We need the lower cross-piece of a welded machine bed. It joins two steel sills that run lengthwise, each 200 wide and 150 high, standing from 150 to 300 mm above the floor. Their inner faces are 1640 mm apart and parallel. Scrap trays roll underneath, and sheet guides over them reach up to 124 mm. Hoppers begin at 520 mm.

When the carriage above brakes hard, it pushes the bed sideways with 2.1 kN. If a single cross-piece had to take all of it, that would be 2.1 kN along its length and a bending moment of 330 N m at each end, in the vertical plane.

The bed is stress-relieved in an oven after welding, then painted. Each bed takes five, so 750 a year.

The piece works as one rung of a frame, so bending at its ends sizes it. I take hollow section in S235, which welds straight to the sills: 150 wide, 100 high, 5 mm wall, sawn square to 1640 mm.

Its section modulus is about 80,000 mm³, so 330 N m gives 4 MPa, and 2.1 kN over 2400 mm² adds 1 MPa. Strength is ample. Laid flat and centred on the sills, the tube spans 175 to 275 mm above the floor. That leaves 51 mm over the tray guides and room for a full weld all round on the sill's flat face.

Welding closes both ends, and trapped air would swell in the oven. A 7 mm hole in the middle of the underside lets it out, and dross can't fall into it there. Sawing and one drilled hole are all the work.

CAD program (FreeCAD, mm):

```python
"""Tie. The origin is in the middle of the tube, 225 mm above the floor; x runs along it, from sill to sill, and z points up."""

import FreeCAD as App
import Part
from FreeCAD import Vector

GIRDER_W = 200
TIE_W, TIE_H, TIE_WALL, TIE_R = 150, 100, 5, 10
GIRDER_X = 920
BED_INSIDE = GIRDER_X - GIRDER_W / 2
VENT = 7  # lets the air out of tubes that are welded shut


def bar(w, h, length, radius):
    """A solid bar along x, centred on the origin, with rounded long edges."""
    box = Part.makeBox(length, w, h, Vector(-length / 2, -w / 2, -h / 2))
    return box.makeFillet(radius, [e for e in box.Edges if e.BoundBox.XLength > length / 2])


def tube(w, h, wall, r, length):
    """A hollow section, centred on the origin."""
    outside = bar(w, h, length, r)
    inside = bar(w - 2 * wall, h - 2 * wall, length, r - wall)
    return outside.cut(inside)


tie = tube(TIE_W, TIE_H, TIE_WALL, TIE_R, 2 * BED_INSIDE)
vent = Part.makeCylinder(VENT / 2, TIE_WALL + 2, Vector(0, 0, -TIE_H / 2 - 1))

result = tie.cut(vent)
Part.show(result)
```
